Near each end of its stroke, an air cylinder's piston pushes a round boss into a recess and traps air, which brakes it. A ring between boss and recess must hold that air in, yet let supply air out freely to start the next stroke.

With z = 0 at the groove's inner wall and z rising toward the piston:
- groove 15.6 across, from z = 0 to 2;
- the wall at z = 0 is open inside 12.5;
- the wall at z = 2 is open inside 13.6 and is 0.8 thick;
- boss 12 across, with a cone from 11 over its first 0.8; it comes from the piston side, and the cone's tip stops at about z = -1.5;
- three grooves along the boss, under 0.25 deep and shallower away from its tip, let the trapped air out slowly past the ring;
- supply air comes from the z = 0 side, through a 2 mm drilling;
- up to 10 bar, plus the braking peak; greased; -10 to 60 °C;
- fitted by hand through the 13.6 opening;
- 20,000 a year.

A ring that floats can be seal and check valve in one. Trapped air presses its flat back on the inner wall and its lip on the boss. Supply air lifts it and flows round the outside.

The ring is 15.2 across, which leaves 0.2 a side. That gap is π/4 × (15.6² - 15.2²) = 9.7 mm², three times the 3.1 mm² of the drilling. Six pads, 0.4 high, keep the lifted ring off the outer wall so that air passes between them. Over the pads it is 1.7 thick, so it can move 0.3.

The lip points to the piston and narrows to 11.7, a grip of 0.15 a side on the boss. The back's bore is 12.2 and clears it.

TPU folds through the opening and resists wear from the boss. It is injection moulded, with the gate on the rim, so no gate mark lies on the back or the lip.

The model, in OpenSCAD:

```openscad
// Cushion seal. A floating check valve: trapped air presses its back on the seat and its lip on the boss; incoming air lifts it, and passes round its rim and between its pads.

$fn = 96;
eps = 0.01;

CUSHION_SEAL = [[6.1, 0], [7.6, 0], [7.6, 1.3], [6.65, 1.3], [6.4, 2.35], [6.05, 2.35], [5.85, 2.1], [6.1, 0.9]];

// pads on the cushion seal
STAND_OFFS = 6;
STAND_OFF_W = 1.5;
STAND_OFF_H = 0.4;
STAND_OFF_AT = [6.85, 7.5];

inner = STAND_OFF_AT[0];
outer = STAND_OFF_AT[1];
shoulder = CUSHION_SEAL[2][1];

module stand_off() {
    translate([inner, -STAND_OFF_W / 2, shoulder - eps])
        cube([outer - inner, STAND_OFF_W, STAND_OFF_H + eps]);
}

module seal() {
    union() {
        rotate_extrude()
            polygon(CUSHION_SEAL);
        for (i = [0 : STAND_OFFS - 1])
            rotate([0, 0, i * 360 / STAND_OFFS])
                stand_off();
    }
}

seal();
```
